The hub wanted here links a polyester film 0.254 mm thick, the suction disk of a climbing robot, to the motor that shakes it. One face is bonded to the middle of the film, which must lie flat over it; from the film's centre, two M2 studs at (0, ±6.75) with heads 4 mm across and 0.6 mm high pull on the hub, and spacers 4.5 mm across clamp its other face. It carries a steady 5.2 N and a further 2 N that alternates at 200 Hz, has to be light because it shakes too, and is needed ten times a year.

Glue on thin film wants area, so the hub is a disc of 20.5 mm. After the 5 mm bore and the two stud seats, about 283 mm² is left to bond, and 7.2 N over that is 0.03 MPa. That is only the mean: a film peels from the hub's rim inward, and 7.2 N round those 64 mm is 0.11 N/mm. So the film is roughened there and bonded with epoxy; a trial joint, pulled and shaken, has yet to show that it holds.

Acrylic sheet of 1.5 mm keeps it near half a gram, and gaps in the glue can be seen through it. The laser cuts rim and bore.

1.5 mm is too thin for a sound M2 thread, so the studs pass through 2.2 mm holes and pull by their heads. These sit in flat seats 4.2 mm across and 0.7 mm deep, milled from the bonded face with a flat-ended cutter, as a drill's point would leave a cone and thin the acrylic under the head. The heads end 0.1 mm below it and the film lies flat. Under each head 0.8 mm of acrylic remains, clamped against the spacer.

The model, in CadQuery:

```python
"""Adapter."""

import cadquery as cq

SIDES = (1, -1)
M2_CLEAR = 2.2
ADAPTER_D = 20.5
ADAPTER_T = 1.5
ADAPTER_BORE = 5
COUNTERBORE = (4.2, 0.7)
STUD_PITCH = 13.5
STUDS = [(0, side * STUD_PITCH / 2) for side in SIDES]


adapter = (
    cq.Workplane("XY")
    .circle(ADAPTER_D / 2)
    .circle(ADAPTER_BORE / 2)
    .extrude(ADAPTER_T)
    .faces("<Z")
    .workplane(origin=(0, 0, 0))
    .pushPoints(STUDS)
    .cboreHole(M2_CLEAR, COUNTERBORE[0], COUNTERBORE[1])
)

result = adapter
```
